- This part closes the front of a gearhead, bolts it to the machine and holds the output shaft's bearings.
- Datum: the mounting face; distances run backward into the gearhead.
- Machine side: a 25 H7 hole, deeper than the 3 mm pilot that enters it, centres the unit; four M4 screws on a 32 mm circle enter up to 8 mm.
- Housing: a 39 mm H7 bore with a 1.5 mm steel wall and a shoulder at 13.3 mm. The joint must pass 12 N m.
- Bearings: two 608 (22 mm outside, 7 mm wide), from 13.3 to 6.3 mm and from 5.3 mm to 1.7 mm in front of the datum. They must keep their running clearance.
- Bearing loads: 342 N across on the front one, 222 N on the rear one, and 80 N along the shaft either way.
- The turning carrier's face is at 14.1 mm.
- Yearly need: 1,000.

The pilot, the housing seat and the bearings must share one axis, so I turn all three in one chucking. The stresses are low and there is much drilling and tapping, which suits free-cutting steel.

The bore runs straight through at 22.02 mm. The 0.02 mm of play is for retaining compound, so the press fit outside doesn't squeeze the bearings. A 23 x 1.1 mm groove between them holds a circlip that takes 80 N in both directions; no shoulder is needed.

The outside is 39.09 mm, an interference of 0.09 mm over 12.5 mm between the chamfers, and it carries the 12 N m without screws or pins. A 0.5 mm lead-in starts it squarely.

The M4 holes are drilled 10.5 mm deep for 8 mm of thread. With the drill point they end 1.8 mm short of the rear face, so grease can't leak through. The pilot keeps a 1.5 mm wall round the front bearing.

CAD program (CadQuery, mm):

```python
"""Front flange. z = 0 is its rear face, 13.3 mm behind the mounting face; z runs forward, toward the machine."""

import math
import cadquery as cq

EDGE = 0.3  # usual broken edge and lead-in
LEAD_IN = 0.5  # lead-in of the large seats
SEAT_PLAY = 0.02  # of a bonded outer ring in its seat, so that the bearing keeps its clearance
HOUSING_L = 60
HOUSING_BORE = 39  # H7 at both ends
STAGES = ((6, 4), (7, 5), (10, 5))  # width, carrier_t of the input, middle and output stage
TOOTH_EDGE = 0.2  # here the countersink round the M4 threads
FLOAT = 0.05  # end play on each side of a planet
WASHER_T = 0.5
SPIGOT_D, SPIGOT_L = 25, 3  # mounting pilot, h7, drawn at its nominal size
FLANGE_PRESS = 0.09  # this fit takes the whole reaction of the output torque
MOUNT_HOLES, MOUNT_CIRCLE, MOUNT_THREAD, MOUNT_DEPTH = 4, 32, 4, 8
MOUNT_DRILL, MOUNT_DRILL_DEPTH = 3.3, 10.5
COLLAR_L = 0.8
BEARING_OUTER, BEARING_WIDTH = 22, 7  # 608-2Z
OUTPUT_SEAT_D = BEARING_OUTER + SEAT_PLAY  # the housing's grip closes it by 0.01
CLIP_GROOVE, CLIP_SLOT, CLIP_T = 23, 1.1, 1  # DIN 472 22 x 1
ADAPTER_SPIGOT_L = 7
station = ADAPTER_SPIGOT_L
for width, carrier_t in STAGES:
    planet_x = station + WASHER_T + FLOAT
    carrier_x = planet_x + width + FLOAT
    station = carrier_x + carrier_t + FLOAT
FLANGE_X = carrier_x + carrier_t + COLLAR_L
FLANGE_L = HOUSING_L - FLANGE_X


def drilled(d, depth):
    """A blind hole with its 118 degree point, from the origin downward."""
    point = d / 2 / math.tan(math.radians(59))
    profile = [(0, 0), (d / 2, 0), (d / 2, -depth), (0, -depth - point)]
    return cq.Workplane("XZ").polyline(profile).close().revolve(360, (0, 0), (0, 1))


d, seat = HOUSING_BORE + FLANGE_PRESS, OUTPUT_SEAT_D
groove = BEARING_WIDTH + (CLIP_T - CLIP_SLOT) / 2

flange = (
    cq.Workplane("XY")
    .circle(d / 2)
    .extrude(FLANGE_L)
    .faces("<Z")
    .edges()
    .chamfer(LEAD_IN)
    .faces(">Z")
    .edges()
    .chamfer(EDGE)
    .faces(">Z")
    .workplane()
    .circle(SPIGOT_D / 2)
    .extrude(SPIGOT_L)
    .faces(">Z")
    .workplane()
    .hole(seat)
    .faces(">Z")
    .edges()
    .chamfer(EDGE)
    .faces("<Z")
    .edges(cq.selectors.RadiusNthSelector(0))
    .chamfer(EDGE)
)
flange = flange.cut(cq.Workplane("XY", origin=(0, 0, groove)).circle(CLIP_GROOVE / 2).extrude(CLIP_SLOT))

mounting_face = cq.Workplane("XY", origin=(0, 0, FLANGE_L))
drill = drilled(MOUNT_DRILL, MOUNT_DRILL_DEPTH).val()
drills = mounting_face.polarArray(MOUNT_CIRCLE / 2, 45, 360, MOUNT_HOLES).eachpoint(
    lambda loc: drill.moved(loc), useLocalCoordinates=True
)

result = (
    flange.cut(drills)
    .copyWorkplane(mounting_face)
    .polarArray(MOUNT_CIRCLE / 2, 45, 360, MOUNT_HOLES)
    .cskHole(MOUNT_THREAD, MOUNT_THREAD + 2 * TOOTH_EDGE, 90, depth=MOUNT_DEPTH)
)
```
